The left wing of a drone is made of two 0.8 mm plastic skins, which meet along the leading edge with only their thin rims. Design the piece that sits inside and backs this seam, so that both skins can be glued to it. 200 a year.

Datum: aircraft centreline and nose, y outward, x forward, z from the seam's plane. The leading edge runs through (y, x) = (215, −244), (500, −396), (790, −552), (910, −639) and (955, −684) in a smooth curve. At 15 mm aft of it the outer surface stands 19 mm above and 13 mm below the seam at the root, and 12 and 10 mm at the tip. The end ribs' faces are at y = 221.3 and 948.7. Lighter ribs between them will be cut to end behind your part.

It must resist knocks in handling and the airflow at 18 m/s, weigh very little, and go through 60 °C in the sun.

Low weight and a large glue face point to rigid foam, moulded in a two-part tool, because the front face curves along its whole length and copies the inside of both skins.

The batten reaches 8 mm above and below the seam, so each skin gets its own glue face instead of a rim 0.8 mm wide. It fills the nose to 12 mm behind the leading edge, measured square to it, which gives solid backing against knocks.

The front face stays 0.15 mm off the skins for glue. The back is deepest at the seam's plane and leans forward by 0.3 mm toward top and bottom. That is about 2° of draft each way, so the mould parts there. The ends are cut in the line of flight, 0.15 mm short of the end ribs.

The model, in FreeCAD:

```python
"""Left batten."""

import math

import FreeCAD as App
import Part
from FreeCAD import Vector

ROOT_Y, TIP_Y, JOINT_GAP = 215, 955, 0.6  # where panels and winglets part
WING_WALL = 0.8
SEAM, BOND = 0.1, 0.15  # half the glue line between two skins; glue line on a skin
LEADING = [(-30, -6), (0, 0), (30, -6), (60, -27), (85, -60), (105, -98), (130, -150), (160, -195), (190, -226), (ROOT_Y, -244),
           (300, -289), (500, -396), (700, -503), (790, -552), (860, -598), (910, -639), (TIP_Y, -684)]  # y, x
TRAILING = [(0, -688), (56, -688), (66, -682), (85, -660), (125, -626), (170, -607), (200, -603), (ROOT_Y, -604)]  # y, x
SWEEP = 18.6  # trailing edge and hinge line
EDGE, WEDGE, WEDGE_L = 0.6, 0.075, 60  # half the trailing edge; slope and length of the straight run ahead of it
CAMBER = {1: 0.206, -1: 0.007}  # fullness of the section above and below
REFLEX = 0.04  # rise of the mean line to the trailing edge; it trims the wing for cruise with the balance point at x = -395
CROWN = {1: [(-688, 0), (-640, 18), (-540, 34), (-440, 47), (-340, 59), (-260, 67), (-190, 70), (10, 70)],  # x, height of the deck
         -1: [(-688, 0), (-640, 16), (-540, 46), (-440, 66), (-340, 74), (-260, 75), (-190, 75), (10, 75)]}  # depth of the keel
CROWN_SPAN = {1: 320, -1: 230}  # where deck and belly would fall to the chord plane
NOSE = {1: (190, 3.4), -1: (290, 1.7)}  # length and bluntness of the nose, above and below
SHOULDER = [(-688, 72), (-540, 110), (-400, 129), (-250, 133), (10, 133)]  # x, half the width of the pod
BLEND, BLEND_OUT = 76, {1: 38, -1: 30}  # run from pod to wing, and its end outside the shoulder
NACELLE_Y, NACELLE_END, NACELLE_R = 162, -689, 32
NACELLE = [(NACELLE_END, NACELLE_R), (-640, NACELLE_R), (-595, 31), (-550, 26.5), (-515, 20), (-490, 12.5), (-476, 5)]  # x, radius
FAIRING_H, FAIRING_W = 7, 14  # fillet between nacelle and wing
WING_STATIONS = tuple(range(210, 961, 25))
END_RIB_T = 6
BATTEN_H, BATTEN_W = 8, 12  # rigid foam behind the leading edge's seam: its lap on each skin, and its depth
ROOT_OUT = ROOT_Y + JOINT_GAP / 2
TIP_IN = TIP_Y - JOINT_GAP / 2
TAN_SWEEP = math.tan(math.radians(SWEEP))


def faired(rows, at):
    """The value at a station, on a smooth curve through rows of (station, value) that never overshoots them."""
    k = min(max(sum(r[0] <= at for r in rows) - 1, 0), len(rows) - 2)
    rates = [(rows[i + 1][1] - rows[i][1]) / (rows[i + 1][0] - rows[i][0]) for i in (max(k - 1, 0), k, min(k + 1, len(rows) - 2))]
    p, q = (2 * a * b / (a + b) if a * b > 0 else 0 for a, b in zip(rates, rates[1:]))
    (x0, a), (x1, b) = rows[k], rows[k + 1]
    h, t = x1 - x0, (at - x0) / (x1 - x0)
    return (1 + 2 * t) * (1 - t) ** 2 * a + t * (1 - t) ** 2 * h * p + t * t * (3 - 2 * t) * b + t * t * (t - 1) * h * q


def ease(t):
    t = min(max(t, 0), 1)
    return t * t * (3 - 2 * t)


def leading(y):
    return faired(LEADING, abs(y))


def trailing(y):
    return faired(TRAILING, abs(y)) if abs(y) < ROOT_Y else TRAILING[-1][1] - (abs(y) - ROOT_Y) * TAN_SWEEP


def aerofoil(s, chord, side):
    """Height of the reflexed section at the fraction s of its chord; side is 1 above and -1 below."""
    nose = min(s * chord / max(chord - WEDGE_L, 0.6 * chord), 1)
    return (EDGE + (WEDGE - side * REFLEX) * chord * (1 - s)) * math.sqrt(nose * (2 - nose)) + CAMBER[side] * chord * math.sqrt(nose) * (1 - nose) ** 2.2


def height(s, y, side):
    """Height of the skin: the wing's section, blended into the pod and raised round the nacelles."""
    y, chord = abs(y), leading(y) - trailing(y)
    if y >= ROOT_Y:
        return aerofoil(s, chord, side)
    x, root_chord = leading(y) - s * chord, leading(ROOT_Y) - trailing(ROOT_Y)
    wing = aerofoil(s, root_chord + (chord - root_chord) * math.exp((y - ROOT_Y) / 150), side)
    length, bluntness = NOSE[side]
    nose = math.sqrt(1 - (1 - min(s * chord / (length - 0.6 * math.hypot(y, 10)), 1)) ** bluntness)
    crown = faired(CROWN[side], x + (trailing(0) - trailing(y)) * s ** 6)
    pod = (EDGE + crown * (1 - (y / CROWN_SPAN[side]) ** 2)) * nose
    body = wing + (pod - wing) * ease((faired(SHOULDER, x) + BLEND_OUT[side] - y) / BLEND)
    radius = faired(NACELLE, x) if x < NACELLE[-1][0] else 0
    return body + FAIRING_H * ease((radius - body) / 20) * ease((radius + FAIRING_W - abs(y - NACELLE_Y)) / 20) * ease((1 - s) * chord / 40)


def chordwise(u):
    """Fractions of the chord, close together at both edges."""
    return min((1 - math.cos(u * math.pi / 2) + ease(u)) / 2, 1)


def skin_point(u, y, side, depth=0):
    s = chordwise(u)
    point = Vector(leading(y) + s * (trailing(y) - leading(y)), y, side * height(s, y, side))
    if not depth:
        return point
    along = skin_point(min(u + 0.001, 1), y, side) - skin_point(u - 0.001, y, side) if u else Vector(0, 0, side)
    normal = along.cross(skin_point(u, y + 0.5, side) - skin_point(u, y - 0.5, side))
    normal.normalize()
    normal = normal * side
    flat = Vector(normal.x, 0, normal.z)
    return point + flat * (depth / flat.dot(flat))


def even_spline(points, tangents):
    """Cubic spline through five points at the parameters 0 to 4, with the given derivatives at its ends."""
    p0, p1, p2, p3, p4 = points
    first = p0 + tangents[0] * (1 / 3)
    last = p4 - tangents[1] * (1 / 3)
    a = p1 * 12 - first * 3
    b = p3 * 12 - last * 3
    middle = (p2 * 42 - a - b) * (1 / 24)
    poles = [p0, first, (a - middle * 2) * (1 / 7), middle, (b - middle * 2) * (1 / 7), last, p4]
    curve = Part.BSplineCurve()
    curve.buildFromPolesMultsKnots(poles, [4, 1, 1, 1, 4], [0.0, 1.0, 2.0, 3.0, 4.0], False, 3)
    return curve.toShape()


def batten_back(y):
    return leading(y) - BATTEN_W * math.hypot(1, (leading(y + 10) - leading(y - 10)) / 20)


def batten_section(y, wall):
    """Fills the nose up to BATTEN_H above and below the seam; its back has draft both ways."""
    curves, ends = [], []
    for side in (1, -1):
        inner = lambda u: skin_point(u, y, side, wall + BOND) + Vector(0, 0, side * SEAM if u else 0)
        low, high = 0.01, 0.2
        for _ in range(24):
            reach = (low + high) / 2
            low, high = (reach, high) if side * inner(reach).z < BATTEN_H else (low, reach)
        points = [inner(reach * k / 4) for k in range(5)]
        curves.append(even_spline(points, [Vector(0, 0, side) * (points[1] - points[0]).Length, points[-1] - points[-2]]))
        ends.append(points[-1])
    x = batten_back(y)
    back = [ends[0], Vector(x + 0.3, y, BATTEN_H), Vector(x, y, 0), Vector(x + 0.3, y, -BATTEN_H), ends[1]]
    return Part.Wire([curves[0], *Part.makePolygon(back).Edges, curves[1]])


def batten(stations, wall, datum):
    to_datum = datum.inverse().toMatrix()
    sections = [batten_section(y, wall).transformed(to_datum) for y in stations]
    return Part.makeLoft(sections, True, False, False, 8)


BATTEN_DATUM = App.Placement(Vector(leading(ROOT_Y), ROOT_Y, 0), App.Rotation(Vector(0, 0, 1), 30))  # y along the leading edge


def make_left_batten():
    """Both skins are glued to it along the leading edge.

    Drawn in its own frame: the origin lies on the leading edge at the root (x = -244, y = 215 on the aircraft),
    turned 30 degrees about z, so that y runs roughly along the leading edge. BATTEN_DATUM puts it back in the wing.
    """
    part = batten(WING_STATIONS, WING_WALL, BATTEN_DATUM)
    span = Part.makeBox(2000, TIP_IN - ROOT_OUT - 2 * (END_RIB_T + BOND), 100,
                        Vector(-1000, ROOT_OUT + END_RIB_T + BOND, -50))
    return part.common(span.transformed(BATTEN_DATUM.inverse().toMatrix()))


result = make_left_batten()
Part.show(result)
```
